This rail closes the front of a rover's deck, 590 mm wide and 38 high, and carries two arms and two hoist posts. Datum: centre line, front face, top. The side rails are channels with 18 mm flanges that end 2 mm behind the front face. Corner plates under the top take M3 screws at x = ±246 and ±272, 10.5 mm back, and at ±161.5 and ±218.5, 11 and 23 back; the posts' M4 bolts pass at ±190, 11 and 25 back. A leg's M3 screw passes from top to bottom at ±259.5, 10.5 back. Each arm's foot, 49 x 26 mm, centred at x = ±100 and 17 down, has M3 screws at ±13 from its middle, 11 down, and on its middle, 22 down; it brings up to 6.4 N·m. Lead clips need M3 holes underneath at x = 49 and -151, 10.5 back. One is built a year.

Everything bolts to two flanges and a web, so the rail is a channel folded from 2 mm 5052. The top flange is 30 mm deep because the posts' rear bolts lie 25 mm back; the lower one has a single row of screws and needs only 18.

The flanges stop 0.5 mm short of the side rails' flanges, while the web runs on past a bend relief and covers their ends. Triangular windows, 22 mm high, lighten the web. The two that would be centred on the arms' feet are left out, as the upper screws would otherwise sit in an opening.

A stalled arm pulls its two upper screws with 6.4 N·m / 19 mm = 340 N together, the lever being taken to the foot's lower edge. Stalled the other way, it pulls the single lower screw with 6.4 N·m / 18 mm = 360 N, the lever being taken to the foot's upper edge: twice what either upper screw bears. At the edges of those screw holes, and first at the lower one, the sheet may then pass its 193 MPa yield. That is the rail's weak spot, to be load-tested both ways.

The model, in CadQuery:

```python
"""Front rail. x runs to the rover's left and z up, both from the brief's datum; y runs to the rear from the deck's middle, so the front face is y = -500."""

import math
import cadquery as cq

DECK_W = 590
DECK_L = 1000
RAIL_H, RAIL_T, FLANGE, END_FLANGE = 38, 2, 18, 30
TRUSS_H = 22
END_STEP, END_BASE, END_REACH = 25, 42, 258
FLANGE_HOLE = 10.5  # screw line, from the web's outer face
RAIL_X = DECK_W / 2 - FLANGE_HOLE
END_Y = DECK_L / 2 - FLANGE_HOLE
CLEAR = {3: 3.4, 4: 4.5}
HIP_X = 272
SEAT_X = RAIL_X - HIP_X
ARM_X = 100
ARM_Z = -17
ROOT_HOLES = ((-13, 6), (13, 6), (0, -5))
POST_X = 190
POST_W = 38
POST_Y = -DECK_L / 2 + RAIL_T
POST_HOLES = [(s * (POST_W / 2 + 9.5), y) for s in (-1, 1) for y in (9, 21)]
FOOT_BOLTS = ((0, 9), (0, 23))
CLIP_REACH = 9
LOOM_OFF = 42  # an arm's leads run so far from its middle, on the side of the servos' backs
LOOM_CLIPS = {s: s * ARM_X - LOOM_OFF - CLIP_REACH for s in (-1, 1)}  # the screws of their clips, under the front rail
SIDES = (-1, 1)

out, span = -DECK_L / 2, DECK_W / 2 - FLANGE - 0.5
top = cq.Workplane("XY")
bottom = cq.Workplane("XY", origin=(0, 0, -RAIL_H))
front = cq.Workplane("XZ", origin=(0, out, 0))


def truss(centres, base, middle, height=TRUSS_H, r=1.2):
    """Triangular windows at (place, way it points), height tall over their rounded tips."""
    tip = r * (math.hypot(base / 2, height) / (base / 2) - 1)
    windows = cq.Workplane("XZ", origin=(0, out, 0))
    for c, way in centres:
        foot = middle - way * height / 2
        windows = windows.polyline(
            [(c - base / 2, foot), (c + base / 2, foot), (c, middle + way * (height / 2 + tip))]
        ).close()
    return windows.extrude(-RAIL_T).edges("|Y").fillet(r)


# a sheet bent square with an inside radius of its thickness
bend = 2 * RAIL_T
rail = (
    cq.Workplane("YZ")
    .moveTo(out + END_FLANGE, 0)
    .lineTo(out + bend, 0)
    .tangentArcPoint((out, -bend), relative=False)
    .lineTo(out, -RAIL_H + bend)
    .tangentArcPoint((out + bend, -RAIL_H), relative=False)
    .lineTo(out + FLANGE, -RAIL_H)
    .lineTo(out + FLANGE, -RAIL_H + RAIL_T)
    .lineTo(out + bend, -RAIL_H + RAIL_T)
    .tangentArcPoint((out + RAIL_T, -RAIL_H + bend), relative=False)
    .lineTo(out + RAIL_T, -bend)
    .tangentArcPoint((out + bend, -RAIL_T), relative=False)
    .lineTo(out + END_FLANGE, -RAIL_T)
    .close()
    .extrude(span, both=True)
)

for s in SIDES:  # the web runs on past a bend relief and covers the side rail's end
    tongue = [(span, -5), (span + RAIL_T, -5), (span + RAIL_T, 0), (DECK_W / 2, 0)]
    corners = [(s * x, z) for x, z in tongue] + [(s * x, -RAIL_H - z) for x, z in tongue[::-1]]
    rail = rail.union(cq.Workplane("XZ", origin=(0, out, 0)).polyline(corners).close().extrude(-RAIL_T))

windows = [(k * END_STEP, 1 if k % 2 else -1) for k in range(-10, 11) if abs(k * END_STEP) != ARM_X]
within = cq.Workplane("XZ", origin=(0, out, -RAIL_H / 2)).rect(2 * END_REACH, RAIL_H).extrude(-RAIL_T)
rail = rail.cut(truss(windows, END_BASE, -RAIL_H / 2).intersect(within))

CORNER_HOLES = [(x, END_Y) for x in (246, 272)]
CORNER_POST_HOLES, CORNER_BOLTS = ([(POST_X + x, -POST_Y - y) for x, y in points] for points in (POST_HOLES, FOOT_BOLTS))
seats = [(s * (HIP_X - SEAT_X), -END_Y) for s in SIDES]

rail = (
    rail.copyWorkplane(top)
    .pushPoints([(s * x, -y) for x, y in CORNER_HOLES + CORNER_POST_HOLES for s in SIDES] + seats)
    .circle(CLEAR[3] / 2)
    .cutBlind(-RAIL_T)
    .copyWorkplane(top)
    .pushPoints([(s * x, -y) for x, y in CORNER_BOLTS for s in SIDES])
    .circle(CLEAR[4] / 2)
    .cutBlind(-RAIL_T)
    .copyWorkplane(bottom)
    .pushPoints(seats + [(x, -END_Y) for x in LOOM_CLIPS.values()])
    .circle(CLEAR[3] / 2)
    .cutBlind(RAIL_T)
    .copyWorkplane(front)
    .pushPoints([(s * ARM_X + x, ARM_Z + z) for s in SIDES for x, z in ROOT_HOLES])
    .circle(CLEAR[3] / 2)
    .cutBlind(-RAIL_T)
)

result = rail
```
